Ten outlets in a row, 37 mm apart, must be joined pole by pole; this piece joins one pole and carries up to 15 A. Each outlet offers a metal tail with a closed 2.3 mm eye, all ten in line. Depending on the pole, the eyes lie 1.7 or 11.6 mm before the outlets' middles, and one piece should serve all three poles. It goes in lengthwise through a 3 mm hole in the case's steel end wall, whose inner face is 34.5 mm before the first outlet's middle. It is then soldered at every eye. It must end at least 2 mm from the wall. The case is dry and has no fan, and 60,000 pieces are used a year.

Plain copper wire only has to be straightened, cut and chamfered, and it solders well. In a 2.3 mm eye, 2 mm wire leaves 0.15 mm all round, so it must be straight. It carries 15 / 3.14 = 4.8 A/mm². Even if the full current ran its whole length, it would lose only 15² × 0.00195 Ω = 0.44 W, which needs no fan.

The length is 9 × 37 + 16 + 2 = 351 mm. The 16 mm before the first outlet's middle reaches past the farthest eye, at 11.6 mm, with 4.4 mm to spare; the 2 mm at the far end passes the last eye by 3.7 mm. So one length serves every pole. The near end stays 18.5 mm from the steel wall.

Both ends have a 0.5 mm chamfer, which leaves a 1 mm tip to find ten eyes in turn.

The model, in OpenSCAD:

```openscad
// Rear bus wire.

$fn = 96;

outlets = 10;
outlet_pitch = 37;

// the bus reaches past the middles of its end outlets
bus_d = 2;
bus_before = 16;
bus_past = 2;
bus_point = 0.5;

function bus_length(outlets) = (outlets - 1) * outlet_pitch + bus_before + bus_past;

module bus_wire(length) {
    r = bus_d / 2;
    rotate([0, 90, 0])
        rotate_extrude()
            polygon([
                [0, 0],
                [r - bus_point, 0],
                [r, bus_point],
                [r, length - bus_point],
                [r - bus_point, length],
                [0, length]
            ]);
}

bus_wire(bus_length(outlets));
```
